Close the open side of a belt case in a robot's wrist. Fitters take the cover off to tension the belt.

Datum: the centre of the rear pulley, x toward the front pulley.
- The case's face runs from x −56 to 138 and z −55 to 55. Its rear corners have a radius of 44 mm, its front ones 14. Nothing may stand out past this outline, because the wrist swings close to other parts.
- The belt's pocket spans x −31 to 116 and z ±37.
- M4 threads, 9 mm deep: x −32, z ±32; x 48, z ±46; x 129, z ±20.
- Turning screw heads inside come within 0.9 mm of the face.
- Four 11 mm wells for the case's own screws open in the face at x 104 and 126, z ±42. The cover shuts them too.

The cover must survive a 500 N knock in the middle without touching them. Dust and splashes outside; the robot's covers are bedded on liquid gasket; 400 a year.

The 0.9 mm gap settles the thickness. A 3 mm steel sheet over the 147 by 74 mm pocket, taken as simply supported, gives about 0.09 mm under 500 N. At 1.5 mm it would give eight times that, 0.7 mm, and almost touch the screw heads.

The rest follows the case. The outline matches its face, so no edge catches as the wrist swings, and six 4.5 mm holes meet its threads. The sheet is quite flat, with no pressed rim, which leaves the case's face free for the liquid gasket. At its narrowest, outside the screw wells, the gasket has a band of 6 mm.

S235 is laser cut, deburred and painted. No tool is needed at 400 a year.

The part in CadQuery (millimetres):

```python
"""Belt cover, drawn flat: its inner face lies on z = 0, and the brief's z runs along -y."""

import cadquery as cq

CLEARANCE = {3: 3.4, 4: 4.5, 5: 5.5, 6: 6.6, 8: 9, 10: 11, 12: 13.5, 16: 17.5, 20: 22}
PANEL_T = 3
BELT_COVER_SCREWS = [(-32, 32), (-32, -32), (48, 46), (48, -46), (129, 20), (129, -20)]


def belt_case_outline():
    return cq.Workplane("XY").moveTo((138 - 56) / 2, 0).rect(138 + 56, 2 * 55)


def make_belt_cover():
    return (
        belt_case_outline()
        .extrude(PANEL_T)
        .edges("|Z and >X")
        .fillet(14)
        .edges("|Z and <X")
        .fillet(44)
        .faces(">Z")
        .workplane(origin=(0, 0, 0))
        .pushPoints(BELT_COVER_SCREWS)
        .hole(CLEARANCE[4])
    )


result = make_belt_cover()
```
